In a therapy trainer's swing arm, a 12 mm thick plate is clamped between two large tubes by four M8 tie rods on a 72 mm radius. Between plate and tube each rod needs a spacer.

Measured from the plate's face, the tube's end is 40.5 mm away. The plate has 12 mm bores right through for the spacers, entered from both sides. The tube's bores are 12.06 mm and 6 mm deep, in bosses 17 mm across.

The rods are tightened to about 14 kN each. The actuator's full torque of 576 N m passes from tube to plate through the four joints, which is 2.0 kN sideways on each. The rods have clearance and must not carry it. Everything is inside a closed shell, dry. Volume is 2,400 a year.

Since the rods are loose in their holes, the spacers themselves must locate tube and plate and take the 2.0 kN. Each therefore gets a spigot at both ends, 11.97 mm across, to enter the 12 mm bores.

A spigot is 5.5 mm long. Two of them meet in the 12 mm plate with 1 mm to spare, and the tube's 6 mm seat keeps 0.5. The body between is 40.5 mm long and 20 mm across, and its shoulders take the rod's 14 kN. On the tube's 17 mm boss that is about 124 MPa over 113 mm².

With an 8.5 mm bore for the rod, the spigot keeps 56 mm² and shears at 36 MPa, which 6061-T6 carries easily.

At 2,400 a year the part should come off a bar lathe: drilled, turned and parted off, then turned round for the second spigot. A 0.5 mm chamfer leads each end in.

The part in CadQuery (millimetres):

```python
"""Tube spacer. Stands between chassis and cross tube, with a spigot in each."""

import cadquery as cq

TUBE_FROM = 46.5
TIE_BOSS = 20
SPIGOT, SPIGOT_BORE, SPIGOT_LONG = 12, 8.5, 5.5  # round each tie rod: they centre the tube on the plate and carry the torque between them
CHASSIS_T = 12

length, r = TUBE_FROM - CHASSIS_T / 2, SPIGOT / 2 - 0.015
end = [(SPIGOT_BORE / 2, SPIGOT_LONG), (r - 0.5, SPIGOT_LONG), (r, SPIGOT_LONG - 0.5), (r, 0), (TIE_BOSS / 2, 0)]
spacer = (
    cq.Workplane("XZ")
    .polyline([(x, -z) for x, z in end] + [(x, length + z) for x, z in end[::-1]])
    .close()
    .revolve(360, (0, 0), (0, 1))
)

result = spacer
```
